Under each rotor of a toy drone a cup closes the gear case and houses the motor. Datum: rotor axis x 0, x pointing outward, floor z 0; mm.
- Gear case above: radius 13.8, ends at z 52. The lower shell butts at x -25.5.
- 1.7×6 screws enter from below at x 14.2, where a 3.6 boss ends at z 51.2, and at x -21.7.
- Motor carrier: flange underside at z 51.4, 1.2 thick, with 1.86 holes at radius 9.5, ±65° from +x. The second screw passes through it. Its tube for the rotor shaft, 6 across at x 0, reaches down to z 45.2, and the shaft's head, 3.6 across, to z 43.7.
- Motor: upright, 8 across, axis at x -12.35, lower end at z 38.2, with a rim 0.5 wide. It is a push fit above and must not work down. Its leads leave from the lower end and turn upward.
- About 2 W of motor heat in hover.
- Keep 25 clear of the floor.
- 400,000 a year.

The cup is symmetrical about its x axis, so one ABS mould serves all four corners. Walls are 0.95 to 1.0 mm, except on the foot's sloping front: about 0.7 mm where the slope starts at z 32.5, and about 1.4 mm where it meets the cup. Before the mould is cut, the room's slope should start 0.4 mm higher, which brings the thin spot to about 0.95 mm.

A shallow cup with its floor at z 49 closes the gear case, and a foot reaches down to z 29 round the motor. That leaves 8.2 mm between the motor and the foot's inner floor, where the leads turn. The foot's sloping front passes about 1 mm clear of the rotor shaft's tube and head.

A 1 mm rib rises to 0.25 mm below the motor's rim. It reaches only 1.15 mm under the can, so it stops the motor from creeping out and leaves the middle free for the leads.

Three slots on each side, 1.1 mm wide, let the heat out. They need a slide on either side of the mould.

Two tapered pegs enter the carrier's holes and hold it in place until the screws go in.

The model, in FreeCAD:

```python
"""Pod cover."""

import math
import FreeCAD as App
import Part
from FreeCAD import Vector

SEAM = 52  # the shells meet at this height
WALL = 1.0
DRAFT = 1.5
PLAY = 0.15  # between moulded pieces
FLOOR = 47  # underside of the fuselage
NECK = [(-26, 7.3), (-18, 8.4), (-10.5, 10.6), (-3, 12.7)]  # along the diagonal from the rotor, half width
ARM_FLOOR = 49
POD_R = 13.8
COVER_END = -25.5  # where the pod cover butts on the lower shell
COVER_R, COVER_WALL = 2.4, 0.95
EAR_X = 14.2
EAR_R = 3.2
FOOT_X, FOOT_R, FOOT_BOTTOM = -13, 5.9, 29
FOOT_ROWS = [(32.5, -12.6, 5.8), (37.5, -7.5, 6.2), (43, -2.8, 6.7), (49.7, 1.7, 7.4)]  # z, centre and radius of the fairing
VENT_W, VENT_TOP = 1.1, 47.3
VENTS = [(-9.7, 37), (-6.5, 40), (-3.3, 43.5)]  # x, lower end
CLEAR_D = 1.9
SINK_D = 3.5
BOSS_D, COLLAR_D, SPIGOT = 3.6, 5.6, 0.8  # an upper boss enters the collar of the lower one
SCREW_SEAT = 50.2
MOTOR_L = 16.5
MOTOR_FACE = 54.7
FLANGE_Z = 51.4
FLANGE_T = 1.2
FLANGE_ANGLE = 65
FLANGE_PEG_R = 9.5
FLANGE_PEG_D = 1.8
PEDESTAL_X = -15.2  # inner edge of the rib that keeps the motor in its seat
POD_SCREW_X = -21.7


def tan(degrees):
    return math.tan(math.radians(degrees))


def post(x, y, z0, z1, d, draft=DRAFT):
    """A round boss or core pin that tapers from z0 to z1, where it is d across."""
    high = abs(z1 - z0)
    base, way = Vector(x, y, z0), Vector(0, 0, 1 if z1 > z0 else -1)
    if draft:
        shape = Part.makeCone(d / 2 + high * tan(draft), d / 2, high, base, way)
    else:
        shape = Part.makeCylinder(d / 2, high, base, way)
    shape.rotate(base, Vector(0, 0, 1), 53)  # keeps the seam line off the symmetry plane
    return shape


def block(x0, x1, y0, y1, z0, z1, draft=1.0):
    """A rib or core that tapers from z0 to z1, where it has these sizes."""
    more = abs(z1 - z0) * tan(draft)
    ends = []
    for z, m in ((z0, more), (z1, 0)):
        corners = [(x0 - m, y0 - m), (x1 + m, y0 - m), (x1 + m, y1 + m), (x0 - m, y1 + m), (x0 - m, y0 - m)]
        ends.append(Part.makePolygon([Vector(x, y, z) for x, y in corners]))
    return Part.makeLoft(ends, True, True)


def egg(x0, r0, x1, r1, z):
    """The outline round two circles on the x axis."""
    along = (r0 - r1) / (x1 - x0)
    across = math.sqrt(1 - along**2)
    a, b = [Vector(x0 + r0 * along, side * r0 * across, z) for side in (1, -1)]
    c, d = [Vector(x1 + r1 * along, side * r1 * across, z) for side in (1, -1)]
    return Part.Wire([
        Part.Arc(a, Vector(x0 - r0, 0, z), b).toShape(),
        Part.LineSegment(b, d).toShape(),
        Part.Arc(d, Vector(x1 + r1, 0, z), c).toShape(),
        Part.LineSegment(c, a).toShape(),
    ])


def bow(centre, radius, start, end):
    """The short arc round centre from start to end."""
    middle = (start + end) * 0.5 - centre
    middle.normalize()
    return Part.Arc(start, centre + middle * radius, end).toShape()


def flip(p):
    return Vector(p.x, -p.y, p.z)


def cup_outline(wall, inset, z):
    """The outline of the cup at the seam, drawn in by inset, with the corners between flanks and pod rounded."""
    (x0, w0), (x1, w1) = NECK[0], NECK[1]
    r, x3 = POD_R - wall, -5.5
    join = math.sqrt(r * r - x3 * x3)
    flank = Part.Arc(Vector(x0 - 4, w0 - 0.2 - wall, z), Vector(x1, w1 - wall, z), Vector(x3, join, z)).toShape().Curve
    centre, flank_r = flank.Center, flank.Radius

    # the rounding touches the flank and the pod circle
    round_r = 10 - wall
    toward = math.atan2(centre.y, centre.x)
    convex = 1 if math.atan2(join, x3) < toward else -1
    a, b = r - convex * round_r, flank_r + convex * round_r
    far = math.hypot(centre.x, centre.y)
    angle = toward - convex * math.acos((a * a + far * far - b * b) / (2 * a * far))
    hub = Vector(a * math.cos(angle), a * math.sin(angle), z)

    flank_r += inset
    round_r -= convex * inset
    r -= inset
    x = x0 - 4 + inset
    corner = Vector(x, centre.y - math.sqrt(flank_r**2 - (x - centre.x) ** 2), z)
    way = hub - centre
    way.normalize()
    leave = centre + way * flank_r
    meet = Vector(r * math.cos(angle), r * math.sin(angle), z)
    return Part.Wire([
        bow(centre, flank_r, corner, leave),
        bow(hub, round_r, leave, meet),
        Part.Arc(meet, Vector(r, 0, z), flip(meet)).toShape(),
        bow(flip(hub), round_r, flip(meet), flip(leave)),
        bow(flip(centre), flank_r, flip(leave), flip(corner)),
        Part.LineSegment(flip(corner), corner).toShape(),
    ])


def cover_skin(wall=0.0):
    """The cup under a gear case, with the foot that hides the motor: the outside, or with wall the room in it."""
    bottom = ARM_FLOOR + wall
    cup = Part.makeLoft([cup_outline(wall, 0, SEAM), cup_outline(wall, (SEAM - bottom) * tan(3), bottom)], True, True)
    rim = [e for e in cup.Edges if abs(e.CenterOfMass.z - bottom) < 0.01 and e.CenterOfMass.x > NECK[0][0] - 3]
    cup = cup.makeFillet(COVER_R - wall, rim)

    fairing = [
        egg(
            FOOT_X,
            FOOT_R - wall + (z - FOOT_BOTTOM) * tan(1),
            max(x - 0.55 * wall, FOOT_ROWS[0][1]),
            r - wall + 0.15,
            z + (0.7 * wall if z > ARM_FLOOR else 0),
        )
        for z, x, r in FOOT_ROWS
    ]
    z, x, r = FOOT_ROWS[0]
    bottom = FOOT_BOTTOM + (WALL if wall else 0)
    foot = Part.makeLoft([egg(FOOT_X, FOOT_R - wall, x, r - wall + 0.08, bottom), fairing[0]], True, True)
    foot = foot.makeFillet(1.3 - wall, [e for e in foot.Edges if abs(e.CenterOfMass.z - bottom) < 0.01])
    foot = foot.fuse(Part.makeLoft(fairing, True, False, False, 8))

    keep = Part.makeBox(100, 100, 100, Vector(0, -50, -50))
    keep.rotate(Vector(0, 0, 0), Vector(0, 1, 0), -3)
    keep.translate(Vector(COVER_END, 0, SEAM))
    return cup.fuse(foot).removeSplitter().common(keep)


def polar(r, angle, z):
    return Vector(r * math.cos(math.radians(angle)), r * math.sin(math.radians(angle)), z)


FLANGE_PEGS = [polar(FLANGE_PEG_R, side * FLANGE_ANGLE, 0) for side in (1, -1)]


def screw_way(x, y, top):
    """Counterbore and hole of a screw that goes in from below."""
    return [post(x, y, FLOOR - 0.5, SCREW_SEAT, SINK_D, 1), post(x, y, SCREW_SEAT, top, CLEAR_D, 0)]


def vents(side):
    return [
        Part.makeBox(VENT_W, 6, VENT_TOP - low, Vector(x - VENT_W / 2, 3 if side > 0 else -9, low))
        for x, low in VENTS
    ]


ear = post(EAR_X, 0, SEAM, ARM_FLOOR + 0.3, 2 * EAR_R - 0.15)
outside = cover_skin().fuse(ear).removeSplitter()

bosses = [
    ear,
    post(POD_SCREW_X, 0, ARM_FLOOR, FLANGE_Z, COLLAR_D - 0.2),
    block(FOOT_X - FOOT_R, PEDESTAL_X, -WALL / 2, WALL / 2, FOOT_BOTTOM, MOTOR_FACE - MOTOR_L - 0.25, 0.6),
]
pegs = []
for peg in FLANGE_PEGS:
    bosses.append(post(peg.x, peg.y, ARM_FLOOR, FLANGE_Z, FLANGE_PEG_D + 1.2))
    pegs.append(post(peg.x, peg.y, FLANGE_Z, FLANGE_Z + FLANGE_T, FLANGE_PEG_D - 0.2, 4))
    lead_in = Part.makeCone(FLANGE_PEG_D / 2 - 0.1, 0.4, 1, Vector(peg.x, peg.y, FLANGE_Z + FLANGE_T))
    lead_in.rotate(peg, Vector(0, 0, 1), 53)
    pegs.append(lead_in)

# the room is cut round the bosses; the pegs stand proud of the seam
cover = outside.cut(cover_skin(COVER_WALL).cut(bosses))
cover = cover.multiFuse(pegs).removeSplitter()

# then the holes
pins = [post(EAR_X, 0, SEAM, SEAM - SPIGOT, BOSS_D + PLAY, 3)]
windows = screw_way(EAR_X, 0, SEAM - SPIGOT) + screw_way(POD_SCREW_X, 0, FLANGE_Z)
cover = cover.cut(pins + windows)
cover = cover.cut(vents(1) + vents(-1))

result = cover
Part.show(result)
```
